Where a 3 mm fibre cord leaves its metal plug, it must not kink when it is pulled sideways; its smallest bend radius is 30 mm. The piece wanted guides it there. Distances run along the cord from the front wall of the collar seat in the shell.

- Collar seat: 8.4 mm in diameter, 0 to 1.6. Shell exit: 7.2 mm in diameter, to 2.8. Both are split lengthwise and close round the piece.
- Crimp sleeve inside: 6 mm in diameter to 2.4, tapering to 3.8 mm at 3.9, ending at 7.4.
- The cord behind it must stay free to slide.
- Rails of a pull tab pass on both sides, 14.2 mm apart; the tab's grip crosses above from 44.
- 0 to 70 °C, indoors.
- 100,000 a year.

Bending has to spread along the cord, so the boot gets softer towards its tip. TPE is flexible enough and can be injection moulded round a core pin.

The boot is 38 mm long and ends before the tab's grip. Outside it tapers from 7.2 to 4.4 mm. Near the tip five pairs of slits, 0.5 mm wide and 2.4 mm apart, leave only two 1.2 mm webs each. Each pair is turned by 90° from the last, so the tip bends every way. All of them open along the mould's pull and need no slides.

A collar of 8.2 mm diameter and 1.5 mm length drops into the shell's seat. The 7.2 mm exit behind it keeps it from being drawn out.

Over the sleeve the bore is 0.15 mm smaller on each side, so the boot grips by its own stretch. Behind, it stays at 3.2 mm or more and leaves the cord free.

CAD program (FreeCAD, mm):

```python
"""Boot. The cord leaves along +y; the front wall of the collar seat is at y = 69.6."""

import FreeCAD as App
import Part
from FreeCAD import Vector

PLAY = 0.1
BOOT_D = 7.2
BOOT_WAIST = (6.7, 90.7)
BOOT_TIP = (4.4, 107.7)
SLIT_Y, SLIT_PITCH, SLITS, SLIT_W, SLIT_WEB = 96.1, 2.4, 5, 0.5, 1.2
COLLAR_D, COLLAR_Y, COLLAR_L = 8.2, 69.7, 1.5  # the boot's collar
BOOT_GRIP, BOOT_BORE = 0.15, 3.2  # the boot is stretched on the sleeve, and clears the cord
BARB_D = 5
BARB_END = 72
SLEEVE_Y, SLEEVE_STEP, SLEEVE_END, SLEEVE_T, CRIMP_D = 66.2, 73.5, 77, 0.5, 2.8


def turned(profile):
    points = [Vector(r, y, 0) for r, y in profile]
    face = Part.Face(Part.makePolygon(points + points[:1]))
    return face.revolve(Vector(0, 0, 0), Vector(0, 1, 0), 360)


def sleeve_profile(grow):
    r = BARB_D / 2 + grow
    return [(r, SLEEVE_Y), (r, BARB_END), (CRIMP_D / 2 + grow, SLEEVE_STEP), (CRIMP_D / 2 + grow, SLEEVE_END)]


def boot_bore():
    return turned([(0, SLEEVE_Y), *sleeve_profile(SLEEVE_T - BOOT_GRIP), (BOOT_BORE / 2 + PLAY / 2, SLEEVE_END + 1),
                   (BOOT_BORE / 2, BOOT_TIP[1]), (0, BOOT_TIP[1])])


boot = turned([(0, COLLAR_Y), (COLLAR_D / 2, COLLAR_Y), (COLLAR_D / 2, COLLAR_Y + COLLAR_L),
               (BOOT_D / 2, COLLAR_Y + COLLAR_L), (BOOT_D / 2, SLEEVE_END), (BOOT_WAIST[0] / 2, BOOT_WAIST[1]),
               (BOOT_TIP[0] / 2, BOOT_TIP[1]), (0, BOOT_TIP[1])]).cut(boot_bore())

for k in range(SLITS):  # pairs of slits, each a quarter turn from the last
    y = SLIT_Y + k * SLIT_PITCH - SLIT_W / 2
    for z in (-SLIT_WEB / 2 - BOOT_D, SLIT_WEB / 2):
        slit = Part.makeBox(2 * BOOT_D, SLIT_W, BOOT_D, Vector(-BOOT_D, y, z))
        slit.rotate(Vector(0, 0, 0), Vector(0, 1, 0), 90 * k)
        boot = boot.cut(slit)

result = boot
Part.show(result)
```
